- Keeps electronics or batteries dry at 500 m: 5.0 MPa from outside, and 255 kN of end load from the closures.
- An end cap closes each end. Its spigot is 235.75 mm in diameter and 22 mm long, with two O-rings of 3 mm cord in grooves of 231.2 mm root diameter, 4 to 16 mm in from the tube's end.
- Each cap's flange is 254 mm across and takes six M4 screws on a 245.4 mm circle, every 60°.
- Contents: up to 228 mm in diameter, reaching 311 mm from one cap's inner face.
- The closed housing slides through a frame window 260 mm high and 304.8 mm wide.
- Sea water outside; caps are drawn off for service.
- Each cap carries a zinc anode, whose current reaches the tube through the flange's bare face.
- Nine a year.

Outside pressure sets the wall, and the 260 mm window caps the diameter. Drawn 6061-T6 tube of 254 mm with an 11.1 mm wall buckles at about 14.8 MPa, three times the load, and its 231.8 mm bore passes the contents. Only the ends need turning.

Each end is bored to 236 mm over 25 mm, so that the O-rings run on a true face: (236 − 231.2)/2 = 2.4 mm of room squeezes the 3 mm cord by a fifth. The wall there is 9 mm, and its hoop stress is 74 MPa against a yield of 240. A 3 mm lead-in keeps the edge from cutting the rings.

At 360 mm long, the tube leaves 316 mm between the caps, 5 mm more than the contents need.

The M4 threads are 9.5 mm deep. They sit in the end wall with a little over 2 mm of metal outside them, enough because the sea itself holds the caps on. Hard anodising protects the bores and the outside. The end faces and the threads are masked from it, so that the caps' anodes protect the tube too.

The model, in build123d:

```python
"""Pressure tube."""

from math import cos, radians, sin
from build123d import *

TUBE_D, TUBE_BORE, TUBE_L, SEAL_D, SEAL_L = 254, 231.78, 360, 236, 25  # the seal bores take 2.1 a side off the drawn tube
CAP_PCD = 245.4
CAP_SCREWS = range(0, 360, 60)
UNF = 11.11
UNF_PITCH = 1.27
POWER_UNF = 15.88
POWER_PITCH = 1.411
PITCH = {3: 0.5, 4: 0.7, 5: 0.8, 6: 1, 8: 1.25, 10: 1.5, 12: 1.75, UNF: UNF_PITCH, POWER_UNF: POWER_PITCH}
DOWN = (Align.CENTER, Align.CENTER, Align.MAX)
BOTH = (-1, 1)


def facing(point, way):
    """A place at point whose z looks along way."""
    return Plane(origin=point, z_dir=way).location


def polar(r, angle, z=0):
    return (r * cos(radians(angle)), r * sin(radians(angle)), z)


def circle_of(pcd, angles, z=0, way=1):
    return [facing(polar(pcd / 2, a, z), (0, 0, way)) for a in angles]


def half_section(points):
    """The outline of a round piece from (radius, z) points; a third number bows the line that ends there to that radius."""
    with BuildSketch(Plane.XZ) as section:
        with BuildLine():
            for a, b in zip([points[-1], *points], points):
                RadiusArc(a[:2], b[:2], b[2]) if len(b) > 2 else Line(a[:2], b)
        make_face()
    return section.sketch


def bore(places, d, depth, above=0):
    """Plain holes, down from each place."""
    with Locations(*[p * Pos(0, 0, above) for p in places]):
        Cylinder(d / 2, depth + above, align=DOWN, mode=Mode.SUBTRACT)


def drilled(places, d, depth):
    """Blind holes that end in the drill's point."""
    bore(places, d, depth)
    with Locations(*[p * Pos(0, 0, -depth) for p in places]):
        Cone(0, d / 2, 0.3 * d, align=DOWN, mode=Mode.SUBTRACT)


def tapped(places, size, depth):
    """Blind threads, with the core hole two pitches deeper."""
    bore(places, size, depth)
    drilled(places, round(size - PITCH[size], 1), depth + 2 * PITCH[size])


r, half = TUBE_D / 2, TUBE_L / 2
end = [(r, half), (SEAL_D / 2 + 1, half), (SEAL_D / 2, half - 3), (SEAL_D / 2, half - SEAL_L), (TUBE_BORE / 2, half - SEAL_L - 4)]
with BuildPart() as tube:
    revolve(half_section(end + [(x, -z) for x, z in end[::-1]]), Axis.Z)
    tapped([p for way in BOTH for p in circle_of(CAP_PCD, CAP_SCREWS, way * half, way)], 4, 9.5)

result = tube.part
```
